Two servo motors lie across the fork of a robot's forearm, open to weld spatter from below and in front. They need a shield. It also has a second job: when the wrist bends fully, the Ø20 torch cable leans on its lower front and must not be kinked or cut.

Datum: the wrist axis, with X forward and Z up. The fork is 98 mm wide inside. The motors are 40 mm square, centred at X −275 and −227, Z 52. A bridge over them ends at X −165, with its underside at Z 82. Four ledges face down at Z 22, with M4 threads at X −251 and −200, 42 mm either side of the middle.

The cable presses with some 20 N. Fitters take the shield off from below to reach the motors' leads. 400 a year.

One strip of sheet covers both open sides. It is laser cut from 1.5 mm S235, rolled once and powder coated against rust.

The floor lies against the ledges at Z 22, 10 mm under the motors. It starts at X −298, behind the rear motor. In front the sheet turns up 90° and ends at Z 86, so it overlaps the bridge's front by 4 mm and leaves spatter no straight path over its top. The 1 mm gaps at its sides stay open to fine spatter. Behind the floor, 45 mm stay open as far as the fork's root, where the motors' leads come in. Spatter from below can reach them there, so they need a glass-fibre sleeve.

The turn has an inside radius of 30 mm. The cable therefore leans on a round face of about R31.5 instead of a sharp fold. The strip is 96 mm wide, 1 mm clear of the fork on each side, so its side edges are hidden from the cable.

Four Ø4.5 holes match the ledges. All screws go in from below, and the guard drops out in one piece.

CAD program (FreeCAD, mm):

```python
"""Motor guard. X starts 620 mm behind the wrist axis, which is at X 620 here; Z starts at that axis."""

import math

import FreeCAD as App
import Part
from FreeCAD import Vector

CLEAR = {3: 3.4, 4: 4.5, 5: 5.5, 6: 6.6, 8: 9, 10: 11, 12: 13.5}
CHEEK_IN = 49
BRIDGE_FRONT = 455
BRIDGE_UNDER = 82
LEDGES, LEDGE_Y, LEDGE_Z = (369, 420), 42, 22

LEDGE_SCREWS = [Vector(x, y, LEDGE_Z) for x in LEDGES for y in (-LEDGE_Y, LEDGE_Y)]

GUARD_T, GUARD_HALF, GUARD_R = 1.5, CHEEK_IN - 1, 30  # under and before the wrist motors, rolled where the torch cable passes

back, front = 322, BRIDGE_FRONT + 2 + GUARD_T / 2
bottom, top = LEDGE_Z - GUARD_T, BRIDGE_UNDER + 4
outer_r = GUARD_R + GUARD_T
bend_x, bend_z = front - outer_r, bottom + outer_r  # centre of the bend


def point(x, z):
    return Vector(x, -GUARD_HALF, z)


def bend(radius):
    """The quarter circle from the floor to the front wall."""
    d = radius * math.sqrt(0.5)
    return Part.Arc(
        point(bend_x, bend_z - radius),
        point(bend_x + d, bend_z - d),
        point(bend_x + radius, bend_z),
    ).toShape()


def line(start, end):
    return Part.LineSegment(point(*start), point(*end)).toShape()


profile = Part.Wire([
    line((back, bottom), (bend_x, bottom)),
    bend(outer_r),
    line((front, bend_z), (front, top)),
    line((front, top), (front - GUARD_T, top)),
    line((front - GUARD_T, top), (front - GUARD_T, bend_z)),
    bend(GUARD_R),
    line((bend_x, LEDGE_Z), (back, LEDGE_Z)),
    line((back, LEDGE_Z), (back, bottom)),
])
guard = Part.Face(profile).extrude(Vector(0, 2 * GUARD_HALF, 0))

for screw in LEDGE_SCREWS:
    guard = guard.cut(Part.makeCylinder(CLEAR[4] / 2, 10, screw - Vector(0, 0, 5)))

result = guard
Part.show(result)
```
